Positions in mm outward from the housing's seat for the wheel drive.

- Job: carries and drives one rear wheel of a 7.7 kg robotic mower.
- Gearbox output: bore 9 with flats 7 apart, from −3.6 inward to −13.
- Two 6001 bearings (bore 12): at 0 to 8 and 17 to 25. Their outer rings rest on shoulders between them, at 8 and 17.
- Retaining clip: DIN 6799 size 9, inside the inner bearing.
- Shaft seal: 15 mm lip, at 25 to 32.
- Steel wheel hub: 35 to 52, bore 12 with flats 9 apart; held by a 2 mm washer and an M8 lock nut 9.2 high.
- Wheel cover: underside at 64.7.
- Loads: 8 N m at stall; 113 N radially at 46.
- Wet grass and grit outside the seal.
- 40,000 a year.

Wet grass calls for stainless, and two dozen turned faces call for a free-cutting grade, so this is 303 bar, turned from both ends and then milled for its flats.

One collar, 15 across from 25 to 35, does three jobs: it bears on the outer bearing, gives the seal its track and stops the wheel hub. With the clip's groove at the other end, it traps both bearings against their shoulders.

The hub's seat ends at 51.7, 0.3 short of the hub's face, so the nut clamps the hub and not the axle's step. The end at 63.5 fills the lock nut and clears the cover by 1.2.

The inner tang is the weakest in torsion. Even taken as a plain 7 mm round it sees 8,000 / 67 = 119 MPa, below about 138 in shear yield. Bending at the outer bearing is 113 × 25 / 170 = 17 MPa.

CAD program (FreeCAD, mm):

```python
"""Axle."""

import FreeCAD as App
import Part
from FreeCAD import Vector

WHEEL_Y = 190
HUB_OUTER = -15
PAD_Y = 123
AXLE_D, AXLE_FLATS, TANG_FLATS, AXLE_TANG, AXLE_GROOVE, AXLE_COLLAR, AXLE_END = 12, 9, 7, -12, -1.2, (25, 35), 63.5
TANG_D, TANG_END, TANG_SHOULDER, COLLAR_D, CLIP_GROOVE, WHEEL_THREAD = 9, -3.5, -3, 15, (9, 1.15), (8, 1.25, 6.4, 2)  # the thread's diameter, pitch and relief
AXLE_SEAT_END = WHEEL_Y + HUB_OUTER - PAD_Y - 0.3


def turned(profile):
    """A profile of (radius, z), revolved about z."""
    points = [Vector(x, 0, z) for x, z in profile]
    face = Part.Face(Part.makePolygon(points + points[:1]))
    solid = face.revolve(Vector(0, 0, 0), Vector(0, 0, 1), 360)
    return solid.rotated(Vector(0, 0, 0), Vector(0, 0, 1), 53)


r, tang, collar, (low, high) = AXLE_D / 2, TANG_D / 2, COLLAR_D / 2, AXLE_COLLAR
(groove_d, groove), (thread_d, _, relief_d, relief) = CLIP_GROOVE, WHEEL_THREAD
axle = turned([
    (0, AXLE_TANG), (tang - 0.5, AXLE_TANG), (tang, AXLE_TANG + 0.5), (tang, TANG_SHOULDER),
    (r - 0.5, TANG_SHOULDER), (r, TANG_SHOULDER + 0.5),
    (r, AXLE_GROOVE), (groove_d / 2, AXLE_GROOVE), (groove_d / 2, AXLE_GROOVE + groove), (r, AXLE_GROOVE + groove),
    (r, low), (collar - 0.5, low), (collar, low + 0.5), (collar, high - 0.5), (collar - 0.5, high), (r, high),
    (r, AXLE_SEAT_END - 0.5), (r - 0.5, AXLE_SEAT_END),
    (relief_d / 2, AXLE_SEAT_END), (relief_d / 2, AXLE_SEAT_END + relief), (thread_d / 2, AXLE_SEAT_END + relief),
    (thread_d / 2, AXLE_END - 0.8), (relief_d / 2, AXLE_END), (0, AXLE_END),
])
for flats, z0, z1 in ((TANG_FLATS, AXLE_TANG - 1, TANG_END), (AXLE_FLATS, high, AXLE_SEAT_END + 0.5)):
    depth = 9 - flats / 2
    for y in (flats / 2, -9):
        axle = axle.cut(Part.makeBox(18, depth, z1 - z0, Vector(-9, y, z0)))

result = axle.removeSplitter()
Part.show(result)
```
